This part closes the top of a robot's body, round a column that slides up and down, and holds down a loose plastic ring that surrounds the column. Take the column's axis as origin. The walls below end at x = -78 and x = 40, with y = ±100; in front a raised panel stands out to x = 58 over y = ±42, with sides that slope back to the wall near y = ±53. The ring's flange is 112.4 mm across and lies flush in the plate beneath; its neck, 110 mm across, rises 3.5 mm above that plate. M4 threads in the plate are at (-65, ±88) and (-1, ±93). The room is clean, nothing rests on top, and 150 bodies are built a year.

A flat piece of 1.5 mm 5052 sheet does this job. Laser cutting gives the outline and the large hole in one pass, and paint follows.

The outline follows the walls and the raised panel, with front corners rounded to 3.5 mm like the bent sheets below. The hole is 110.5 mm. It passes the ring's neck with 0.25 mm all round and still laps the flange by 0.95 mm, so the ring can't lift. The neck stands 2 mm proud of the sheet.

Four 4.5 mm holes take the M4 screws. The weak place is in front of the hole, where only 58 - 55.25 = 2.75 mm of sheet remains. It carries no load once the cover is screwed down, but the sheet must be handled with care before that.

The model, in build123d:

```python
"""Top cover."""

import math
from build123d import *

CLEAR = {2: 2.4, 3: 3.4, 4: 4.5, 5: 5.5, 6: 6.6, 8: 9}
STEP = -78
RIGHT = 40
HALF = 100
SHEET = 1.5
BEND_R = 2
BULGE_X = 58
BULGE_HALF = 42
BULGE_SLANT = 60
RING_NECK = 110
TOP_COVER_SCREWS = [(x, s * y) for x, y in ((-65, 88), (-1, 93)) for s in (-1, 1)]
HIGH = (Align.CENTER, Align.CENTER, Align.MAX)


def top(z, points):
    return [Pos(x, y, z) for x, y in points]


def drill(places, d, depth):
    with Locations(*places):
        Cylinder(d / 2, depth, align=HIGH, mode=Mode.SUBTRACT)


BULGE_ROOT = BULGE_HALF + (BULGE_X - RIGHT - SHEET) / math.tan(math.radians(BULGE_SLANT))

with BuildPart() as cover:
    with BuildSketch() as plan:
        side = [(STEP, HALF), (RIGHT, HALF), (RIGHT, BULGE_ROOT + 2), (BULGE_X, BULGE_HALF)]
        Polygon(*[(x, -y) for x, y in side], *side[::-1], align=None)
        fillet(plan.vertices().filter_by(lambda v: v.X > 0), BEND_R + SHEET)
        Circle(RING_NECK / 2 + 0.25, mode=Mode.SUBTRACT)
    extrude(amount=SHEET)
    drill(top(SHEET, TOP_COVER_SCREWS), CLEAR[4], SHEET)

result = cover.part
```
